This is the body of a sliding block that carries two bearing sleeves on a 2 in shaft. Datum: carriage face and mid-length.

- Shaft axis 53.975 ± 0.08 mm above the carriage.
- Eight 3/8 in bolts, in rows 133.35 mm apart, at ±22.2 and ±104.8 mm along.
- Sleeves 76.14 mm across, centred at ±61.9 mm with a 22.2 mm long spacer between them, need 0.06 mm play and must lie in line. Their O-rings, 77.2 mm across once on the sleeves, enter from the ends.
- Retaining rings for a 3 in bore (groove 80.8 × 3.05 mm) bear outwards at ±115.7 mm.
- End seals, 76.3 × 9.5 mm, are pressed in 1.2 mm below the end faces.
- A 1/4-28 grease nipple with a 9.1 mm shank feeds the bore at mid-length from one side.
- A flat place for a 31 × 12 mm label.
- Up to 12.5 kN per sleeve, 25 kN in all, towards or away from the carriage.
- Dust and splashed water.
- At most 280 × 170 × 115 mm and 5.4 kg.
- 300 a year.

The load can pull away from the carriage, so the section closes round the bore. It is the same from end to end and suits a hollow extrusion in 6061-T6, sawn and then milled. Finished, it weighs 4.8 kg; cast iron would weigh about 13.

The crown is concentric with the bore and leaves 11.1 mm of wall, or 8.8 mm over the ring grooves. Flanges 15.9 mm thick take the bolts in 10.3 mm holes. A relief 0.8 mm deep leaves two lands on the base.

The bore runs straight through, so both sleeves lie in line. It is cut to 76.215 mm, and black anodising brings it to 76.20. Each mouth opens at 30° to 77.6 mm, wider than the O-rings on their sleeves. The same lead-in follows each groove, on its inner edge only; the outer edge stays square to carry the ring.

The nipple's port is threaded 12 mm deep in a 19 mm side wall. The opposite wall stays flat for the label.

The part in CadQuery (millimetres):

```python
"""Housing."""

from math import radians, tan
import cadquery as cq

INCH = 25.4
LENGTH = 10 * INCH
BASE_W = 6 * INCH
FLANGE_T = 5 / 8 * INCH
BODY_W = 4.5 * INCH
SHOULDER_H = 3.625 * INCH
AXIS_H = 2.125 * INCH
CROWN_R = 49.2
EDGE_R = 1
RELIEF_W, RELIEF_H, RELIEF_ANGLE = 2 * INCH, 0.8, 30  # the base seats on the two lands beside it
SEAT_D = 3 * INCH  # housing bore for a 2 x 3 x 4 in linear bearing, once anodised
HOUSING_SKIN = 0.015  # half of it grows outward
BORE_D = SEAT_D + HOUSING_SKIN
LEAD_IN, LEAD_ANGLE = 1.2, 30  # guides the seal and the O-rings in; once more behind each ring groove
BOLT_D = 13 / 32 * INCH  # clears a 3/8 in bolt
BOLT_CHAMFER = 0.4
BOLT_ACROSS = 5.25 * INCH
BOLT_ALONG = (8.25 * INCH, 1.75 * INCH)
PORT_D = INCH / 4
PORT_DEPTH, PORT_DRILL = 12, 5.5
SLEEVE_L = 4 * INCH
SPACER_L = 7 / 8 * INCH
END_FLOAT = 0.4  # of both sleeves and the spacer together; it is their room to tilt
RING_T = 2.77
GROOVE_D, GROOVE_W = 80.8, 3.05
GROOVE_X = SLEEVE_L + (SPACER_L + END_FLOAT - GROOVE_W) / 2 + RING_T


def housing_section():
    """The extruded outline: flanges, body, shoulders, crown and the base's relief."""
    crown = cq.Workplane("YZ", origin=(-LENGTH / 2, 0, AXIS_H)).circle(CROWN_R).extrude(LENGTH)
    relief_top = RELIEF_W / 2 - RELIEF_H / tan(radians(RELIEF_ANGLE))
    relief = (
        cq.Workplane("YZ", origin=(-LENGTH / 2, 0, 0))
        .polyline([(-RELIEF_W / 2, 0), (RELIEF_W / 2, 0), (relief_top, RELIEF_H), (-relief_top, RELIEF_H)])
        .close()
        .extrude(LENGTH)
    )
    return (
        cq.Workplane("XY")
        .box(LENGTH, BASE_W, FLANGE_T, centered=(True, True, False))
        .union(cq.Workplane("XY").box(LENGTH, BODY_W, SHOULDER_H, centered=(True, True, False)))
        .union(crown)
        .edges("|X")
        .filter(lambda e: e.Center().z > FLANGE_T - 1)
        .fillet(EDGE_R)
        .cut(relief)
    )


def bolt_places():
    """Along one flange and back along the other."""
    row = sorted(side * along / 2 for along in BOLT_ALONG for side in (-1, 1))
    return [(side * x, side * BOLT_ACROSS / 2) for side in (1, -1) for x in row]


# half of the bore's profile, from the middle to the mouth, as (x, radius)
mouth_r = BORE_D / 2 + LEAD_IN * tan(radians(LEAD_ANGLE))
groove_in, groove_out = GROOVE_X - GROOVE_W / 2, GROOVE_X + GROOVE_W / 2
half_bore = [
    (groove_in - LEAD_IN, BORE_D / 2),
    (groove_in, mouth_r),
    (groove_in, GROOVE_D / 2),
    (groove_out, GROOVE_D / 2),
    (groove_out, BORE_D / 2),
    (LENGTH / 2 - LEAD_IN, BORE_D / 2),
    (LENGTH / 2, mouth_r),
    (LENGTH / 2, 0),
]
bore = (
    cq.Workplane("XZ", origin=(0, 0, AXIS_H))
    .polyline([(-x, r) for x, r in reversed(half_bore)] + half_bore)
    .close()
    .revolve(360, (0, 0, 0), (1, 0, 0))
)

housing = housing_section().cut(bore)

flange_top = cq.Plane(origin=(0, 0, FLANGE_T), xDir=(1, 0, 0), normal=(0, 0, 1))
underside = cq.Plane(origin=(0, 0, 0), xDir=(1, 0, 0), normal=(0, 0, -1))
for face in (flange_top, underside):
    housing = (
        housing.copyWorkplane(cq.Workplane(face))
        .pushPoints(bolt_places())
        .cskHole(BOLT_D, BOLT_D + 2 * BOLT_CHAMFER, 90, depth=FLANGE_T)
    )

housing = (
    housing.copyWorkplane(cq.Workplane("ZX", origin=(0, BODY_W / 2, AXIS_H)))
    .pushPoints([(0, 0)])
    .cboreHole(PORT_DRILL, PORT_D, PORT_DEPTH, depth=BODY_W / 2)
)

result = housing
```
